A small quartz glass sample cell needs a cover that keeps dust out and slows evaporation while an instrument reads it. The cell is 12.5 mm square outside. Its mouth is 10 mm square, centred, with a flat rim all round, 1.25 mm wide less the 0.2 mm easing of its edges. Below the rim, two opposite sides of the mouth go straight down, and the other two slope inwards at 30° from upright for 6.9 mm. Liquid may stand as high as the foot of those slopes.

The instrument closes 10 mm above the rim. Users should be able to drop the cover on in any quarter turn and lift it with less than 1 N. Solvent and acid vapours reach it, and it may warm by 100 K on the cell, whose fused seams must never be forced apart. Plan for 5,000 a year.

PTFE withstands the vapours and the heat, but it grows far more than quartz: about 0.12 mm across a 9.6 mm plug for 100 K. So the plug must never fit tightly. At 9.6 mm square it has 0.2 mm a side in the 10 mm mouth, and weight alone holds the cover.

A 12.5 mm square flange, 2.7 mm thick, lands on the rim as the stop and stays well under the instrument's 10 mm limit. The plug is 2.7 mm high and tapers at 30°, parallel to the sloping sides, to 6.5 mm. That gives about 1.8 mm of lead-in a side and keeps it about 4 mm above the highest liquid. Being square, it fits in any quarter turn. Its corners are rounded by 0.8 mm, which keeps them out of the mouth's corners.

PTFE can't be injection moulded, so lids are milled from sintered sheet, plug up, in one set-up. Tumbling breaks the flange's top edge by 0.1 mm.

CAD program (CadQuery, mm):

```python
"""Lid. Square flange with a tapered plug, plug up."""

import cadquery as cq

SIDE = 12.5  # outside of the cell, and so of the flange
MOUTH = 10
FUNNEL_ANGLE = 30  # from upright
FLANGE_H = 2.7
FLANGE_R = 0.5
FLANGE_EASE = 0.1  # the edge as tumbled
PLUG_PLAY = 0.2  # a side, between the plug's root and the mouth
PLUG = MOUTH - 2 * PLUG_PLAY
PLUG_H = 2.7
PLUG_R = 0.8
PLUG_ANGLE = FUNNEL_ANGLE

flange = (
    cq.Workplane("XY")
    .rect(SIDE, SIDE)
    .extrude(FLANGE_H)
    .edges("|Z")
    .fillet(FLANGE_R)
    .faces("<Z")
    .edges()
    .chamfer(FLANGE_EASE)
)

plug = (
    cq.Workplane("XY")
    .workplane(offset=FLANGE_H)
    .rect(PLUG, PLUG)
    .extrude(PLUG_H, taper=PLUG_ANGLE)
    .edges("not #Z")  # the four sloping corners
    .fillet(PLUG_R)
)

result = flange.union(plug)
```
